Three ring chokes stand on edge on the main board of a power supply. Each needs a seat that sets its leads and supports its ring; one design should serve all three, so 90,000 are needed a year.

- Rings: one of 33 mm diameter and 14 mm thick, two of 21 mm diameter and 10 mm thick.
- Wire: 1.5 mm enamelled copper. Under the ring the winding is pressed to a height of 2.1 mm.
- At the ring's lowest point the winding has a 3 mm wide gap that runs along the ring's axis. Up to 390 V stands across it, so the turns must not creep together.
- Board holes: 1.8 mm, in a rectangle centred under the ring, 15 mm across the axis and 12.8 mm along it. The small chokes use all four, the large one two opposite corners.
- The board is upright, so the chokes stick out sideways. The seat is bonded to board and choke.
- Warm air, and soldering close by.

One seat has to suit two ring sizes and keep the winding's ends apart. What the three chokes share is the lead pattern, the 3 mm gap and the 2.1 mm of copper under the ring, so the part is built on these.

A rib 2 mm wide stands in the gap, with 0.5 mm free on each side, and stops the turns from closing it. It is 2.1 mm high, so the ring rests on the rib while the flattened winding rests on the plate. Without it the ring's load would press on the enamelled wire alone. At 16 mm long it supports the full thickness of even the 14 mm ring.

The plate is 20 × 18 mm and 1.5 mm thick. Four 1.8 mm holes guide the 1.5 mm leads into the board, and at least 1.6 mm of plastic remains outside each.

The part is moulded in flame-retardant, glass-filled PBT, which copes with the solder heat close by. Plate, rib and holes all draw in one direction.

CAD program (FreeCAD, mm):

```python
"""Choke base. Spaces the leads; its rib parts the windings and carries the core."""

import math

import FreeCAD as App
import Part
from FreeCAD import Vector

HOLES = {"lead": 1.2, "bridge": 1.6, "header": 1.1, "small": 1.5, "large": 2, "choke": 1.8, "primary": 1.6, "secondary": 3.1, "mains": 1.6, "earth": 2.15, "screw": 3.2}
BUILD = 2.5
SEATED = 0.4
CHOKE_GAP = 3
BASE = (20, 18)
BASE_T = 1.5
LEAD_X = 7.5
LEAD_Z = 6.4


def rectangle(width, depth, z):
    x, y = width / 2, depth / 2
    return Part.makePolygon([
        Vector(-x, -y, z),
        Vector(x, -y, z),
        Vector(x, y, z),
        Vector(-x, y, z),
        Vector(-x, -y, z),
    ])


base = Part.makeBox(BASE[0], BASE[1], BASE_T, Vector(-BASE[0] / 2, -BASE[1] / 2, 0))
corners = [e for e in base.Edges if abs(e.Length - BASE_T) < 1e-6]
base = base.makeFillet(1.5, corners)

holes = [
    Part.makeCylinder(HOLES["choke"] / 2, BASE_T + 2, Vector(x, y, -1))
    for x in (-LEAD_X, LEAD_X)
    for y in (-LEAD_Z, LEAD_Z)
]
base = base.cut(holes)

# The rib's sides lean in by 1 degree
rib_h = BUILD - SEATED
lean = rib_h * math.tan(math.radians(1))
rib_x, rib_y = CHOKE_GAP - 1, BASE[1] - 2
rib = Part.makeLoft([
    rectangle(rib_x, rib_y, BASE_T),
    rectangle(rib_x - 2 * lean, rib_y - 2 * lean, BASE_T + rib_h),
], True, True)

result = base.fuse(rib).removeSplitter()
Part.show(result)
```
